- This shaft carries a hand lever's torque from the left wall of a switch box to a drive fork deep inside. Cam and fork must keep one fixed angle to each other for life.
- All positions are from its outer end, which is level with the face of a 3 mm cap.
- Lever: 3.3 to 6.3 mm, turning freely on the shaft, bore 10.3. It pushes the cam by two studs.
- Bearings: a plate at 8.8 to 11.8 mm and a bracket at 176.7 to 179.7 mm, both with 10.3 mm bores. The plate limits its end play outward. Inward the cap, which is bolted to the cam's studs, meets the lever after 0.3 mm, and a washer backs the lever against the plate.
- Interlock bar: 11.9 to 14.9 mm, sliding across the shaft with a slot 12.3 mm wide.
- Cam: 24.7 to 29.7 mm. Fork: 166.7 to 169.7 mm. Both are weldable steel plates, and their holes can be cut to suit.
- Worst torque: 150 N at 194 mm, with the fork blocked, plus 9 Nm from the switch's main spring, which by then pushes the cam the same way.
- Dry indoor air, 10,000 operations, 2,000 shafts a year.

The hard requirement is the angle between two plates 137 mm apart. A hexagon settles it without a jig: cam and fork have matching holes, and welding only has to keep them in place.

- **Hexagon, 13 mm across flats and 145 mm long.** It runs from the cam's outer face to the fork's inner face, so both sit flush at its ends. The torque is 150 x 0.194 + 9 = 38 Nm, which gives 5.3 x 38,100 / 13³ = 92 MPa in torsion, under half of the 205 MPa at which S355 yields in shear.
- **Collars, 12 mm.** The outer one passes through the interlock bar's 12.3 mm slot, and cam and fork slide over them onto the hexagon.
- **Journals, 10 mm.** Their shoulders stand 0.1 mm from the plate and 0.6 mm from the bracket. The cap stops the shaft after 0.3 mm inward, before it reaches the bracket, so it cannot wander or bind.

It is sawn from bright S355 hexagon bar, and only the ends are turned. S355 welds readily to both plates, and the welded crank is then zinc plated.

The model, in OpenSCAD:

```openscad
// Shaft. Own z runs into the box from the edge of its cover. The shaft's outer end lies at z = -4.7, so a place measured from that end is z + 4.7. Cam and fork sit flush on the ends of the hexagon, which sets the angle between them.

$fn = 96;

SHEET = 1.5; // enclosure
PLATE = 3; // cap, lever, bearings, interlock bar and fork
PLAY = 0.3;
HINGE_T = 1.1;
WALL = SHEET + HINGE_T; // from the cover's edge to the box
LEVER_GAP = 1;
LEVER_X = WALL - LEVER_GAP - PLATE;
CAP_X = LEVER_X - PLAY - PLATE;
PLATE_X = WALL + SHEET;
LINK_X = PLATE_X + PLATE + 0.1; // the interlock bar lies on the plate
CAM_X = 20;
FORK_X = 162;
BRACKET_X = 172;
SHAFT_HEX = 13;
SHAFT_D = 12;
JOURNAL_D = 10;
SHAFT_ENDS = [CAP_X, BRACKET_X + 5];
SHAFT_SHOULDERS = [LINK_X, BRACKET_X - 0.6];
HEX_ENDS = [CAM_X, FORK_X + PLATE];
CHAMFER = 0.5;

// cylinder with both ends chamfered by c
module chamfered_cylinder(d, h, c) {
    hull() {
        cylinder(d = d - 2 * c, h = h);
        translate([0, 0, c])
            cylinder(d = d, h = h - 2 * c);
    }
}

module shaft() {
    union() {
        translate([0, 0, SHAFT_ENDS[0]])
            chamfered_cylinder(JOURNAL_D, SHAFT_ENDS[1] - SHAFT_ENDS[0], CHAMFER);
        translate([0, 0, SHAFT_SHOULDERS[0]])
            cylinder(d = SHAFT_D, h = SHAFT_SHOULDERS[1] - SHAFT_SHOULDERS[0]);
        // SHAFT_HEX is measured across the flats
        translate([0, 0, HEX_ENDS[0]])
            cylinder(r = SHAFT_HEX / 2 / cos(30), h = HEX_ENDS[1] - HEX_ENDS[0], $fn = 6);
    }
}

shaft();
```
